This is the fixed body of a servo reducer. Datum: the machine's face, plus toward the output.
- Machine: 85 H7 bore; four M8 on a 105 mm circle at 45°.
- Bearing race, seated at +8: spigot 67.99 x 4.5 mm; O-ring of 1.5 mm cord; eight M3 x 45 screws from behind on a 77 mm circle, from 22.5°, ending at +13; a 2.5 mm pin at 0° on that circle, standing out 4 mm.
- Ring gear: 69.99 mm across from −27 to −15, then 62 mm to +6.5. Four 3 x 10 dowels at −21, at 45°, each 2.8 mm deep in it, take 60.8 N m.
- Adapter, seated at −32: spigot 69.98 x 4.8 mm with its own O-ring; four M4 on a 76 mm circle at 0°, reaching in 10 mm.

The race passes on 700 N acting at +27. Room behind the face: 100 mm square. IP44. 2,000 a year.

The neighbours want a thick ring with a square flange. I choose A356-T6, gravity die-cast: the 7.3 to 8.5 mm walls must come out sound, because they seal and hold pressed dowels. Both ends are then turned.

The flange is 90 mm square and 10 mm thick, which leaves 3.4 mm of metal between each 9 mm bolt hole and the side. Behind it the body is 85 mm across, so 13 mm bolt heads clear it by 3.5 mm. The pilot's root is rounded to 0.4 mm, so the machine's bore needs a chamfer of at least 0.5 mm, or the flange will not lie flat.

The bore is 68 mm in front for the race and 70 mm behind for ring and adapter. The step at −15 stops the ring. The front O-ring lies in a recess 2 mm long at the mouth of the bore.

Each dowel carries 60.8 / (4 x 0.035) = 434 N. Over 7.2 mm of aluminium that is 20 MPa on average. But the ring pushes on the dowel 1.4 mm beyond the end of that hole and tips it, so the pressure at the bore rises to 434 x (4 x 7.2 + 6 x 1.4) / (3 x 7.2²) = 104 MPa. A356 yields near 100 MPa as cast and near 200 MPa in T6, so the casting must be hardened to T6. The dowel holes are reamed to 2.98 mm with the ring in place, so all four share the load. They lie midway between the M3 holes.

CAD program (CadQuery, mm):

```python
"""Housing."""

import math
import cadquery as cq

LEAD_IN = 0.3
EDGE = 0.5
SLIP = 0.02  # off a spigot
PRESS = 0.02  # on a pressed pin
PITCH = {2: 0.4, 2.5: 0.45, 3: 0.5, 4: 0.7, 5: 0.8, 6: 1}
CLEARANCE = {2: 2.4, 2.5: 2.9, 3: 3.4, 4: 4.5, 5: 5.8}
THREAD_MOUTH = 1.2  # countersink over thread
DRILL_POINT = 0.3  # height of a 118 degree point over its diameter
FLANGE, FLANGE_T, FLANGE_CORNER, FLANGE_BEVEL = 90, 10, 8, 0.4
MOUNT_CIRCLE, MOUNT_HOLE = 105, 9
PILOT_D, PILOT_L, PILOT_BLEND = 85, 8, 0.4
BODY_D, SEAM_Z = 85, -32
HOUSING_BORE, RING_SEAT_D, RING_SEAT_Z = 68, 70, -15
GLAND_DEPTH = 1.15
GLAND_L = 2
RACE_CIRCLE = 77
RACE_SCREW = 3
RACE_SCREW_ANGLES = [22.5 + 45 * k for k in range(8)]
ADAPTER_CIRCLE = 76
ADAPTER_SCREW = 4
HOUSING_THREAD_L = 11.5
SIDES, CORNERS = (0, 90, 180, 270), (45, 135, 225, 315)
GLAND_D = HOUSING_BORE + 2 * GLAND_DEPTH
GLAND_Z = PILOT_L - GLAND_L
LOADING_ANGLE = 0
LOADING_PIN_OUT = 4
LOADING_PIN_ROOM = 3
RING_DOWEL = 3
RING_DOWEL_L = 10
RING_DOWEL_Z = -21
RING_DOWEL_HOLE = RING_DOWEL - PRESS  # tight on every m6 dowel, also when hot: the fit alone keeps the dowel in and the grease behind it, and adds no backlash


def polar(radius, angle, z=0):
    return (radius * math.cos(math.radians(angle)), radius * math.sin(math.radians(angle)), z)


def around(radius, angles, z=0):
    return [polar(radius, a, z) for a in angles]


def revolved(contour):
    """A turned piece from its contour as (diameter, z)."""
    return (
        cq.Workplane("XZ")
        .polyline([(d / 2, z) for d, z in contour])
        .close()
        .revolve(360, (0, 0, 0), (0, 1, 0))
        .val()
    )


def tap_drill(d):
    return round(d - PITCH[d], 2)


def tapped(d, depth):
    """A blind tapped hole down from z = 0, drilled three pitches deeper than its thread."""
    core, deep = tap_drill(d), depth + 3 * PITCH[d]
    return revolved([(0, 0), (THREAD_MOUTH * d, 0), (d, (d - THREAD_MOUTH * d) / 2), (d, -depth), (core, -depth), (core, -deep), (0, -deep - DRILL_POINT * core)])


def bored(d, depth):
    """A reamed through hole down from z = 0 with a chamfer at each mouth."""
    return revolved([(0, 0), (d + 2 * LEAD_IN, 0), (d, -LEAD_IN), (d, LEAD_IN - depth), (d + 2 * LEAD_IN, -depth), (0, -depth)])


def drilled(d, depth):
    """A blind drilled hole down from z = 0."""
    return revolved([(0, 0), (d + 2 * LEAD_IN, 0), (d, -LEAD_IN), (d, -depth), (0, -depth - DRILL_POINT * d)])


def from_outside(d, angle, z):
    """Holes placed on this plane run from that diameter toward the centreline."""
    return cq.Plane(origin=polar(d / 2, angle, z), xDir=(0, 0, 1), normal=polar(1, angle))


mount_hole = bored(MOUNT_HOLE, FLANGE_T)
adapter_thread = tapped(ADAPTER_SCREW, HOUSING_THREAD_L)
loading_hole = drilled(LOADING_PIN_ROOM, LOADING_PIN_OUT + EDGE)

flange = (
    cq.Workplane("XY")
    .rect(FLANGE, FLANGE)
    .extrude(-FLANGE_T)
    .edges("|Z")
    .fillet(FLANGE_CORNER)
    .faces("|Z")  # the flange's back is bevelled like its front
    .edges()
    .chamfer(FLANGE_BEVEL)
    .faces(">Z")
    .workplane(origin=(0, 0, 0))
    .pushPoints(around(MOUNT_CIRCLE / 2, CORNERS))
    .cutEach(lambda loc: mount_hole.moved(loc), True)
)
pilot = cq.Workplane("XY").circle((PILOT_D - SLIP) / 2).extrude(PILOT_L)
body = cq.Workplane("XY").workplane(offset=-FLANGE_T).circle(BODY_D / 2).extrude(SEAM_Z + FLANGE_T)

# gland, bore and ring seat, front to rear
bore = revolved([
    (0, PILOT_L),
    (GLAND_D + 2 * LEAD_IN, PILOT_L),
    (GLAND_D, PILOT_L - LEAD_IN),
    (GLAND_D, GLAND_Z),
    (HOUSING_BORE + 2 * LEAD_IN, GLAND_Z),
    (HOUSING_BORE, GLAND_Z - LEAD_IN),
    (HOUSING_BORE, RING_SEAT_Z),
    (RING_SEAT_D, RING_SEAT_Z),
    (RING_SEAT_D, SEAM_Z + EDGE),
    (RING_SEAT_D + 2 * EDGE, SEAM_Z),
    (0, SEAM_Z),
])

housing = (
    flange.union(pilot)
    .union(body)
    .edges(cq.selectors.NearestToPointSelector((0, 0, 0)))  # the root of the pilot
    .fillet(PILOT_BLEND)
    .faces(">Z or <Z")
    .edges()
    .chamfer(EDGE)
    .cut(cq.Workplane(obj=bore))
)

housing = (
    housing.faces(">Z")
    .workplane(origin=(0, 0, 0))
    .pushPoints(around(RACE_CIRCLE / 2, RACE_SCREW_ANGLES))
    .hole(CLEARANCE[RACE_SCREW])
    .faces("<Z")
    .workplane(origin=(0, 0, 0))
    .pushPoints(around(ADAPTER_CIRCLE / 2, SIDES))
    .cutEach(lambda loc: adapter_thread.moved(loc), True)
    .faces(">Z")
    .workplane(origin=(0, 0, 0))
    .pushPoints([polar(RACE_CIRCLE / 2, LOADING_ANGLE)])
    .cutEach(lambda loc: loading_hole.moved(loc), True)
)

for angle in CORNERS:
    dowel_hole = (
        cq.Workplane(from_outside(BODY_D, angle, RING_DOWEL_Z))
        .circle(RING_DOWEL_HOLE / 2)
        .extrude(-RING_DOWEL_L)
    )
    housing = housing.cut(dowel_hole)

result = housing
```
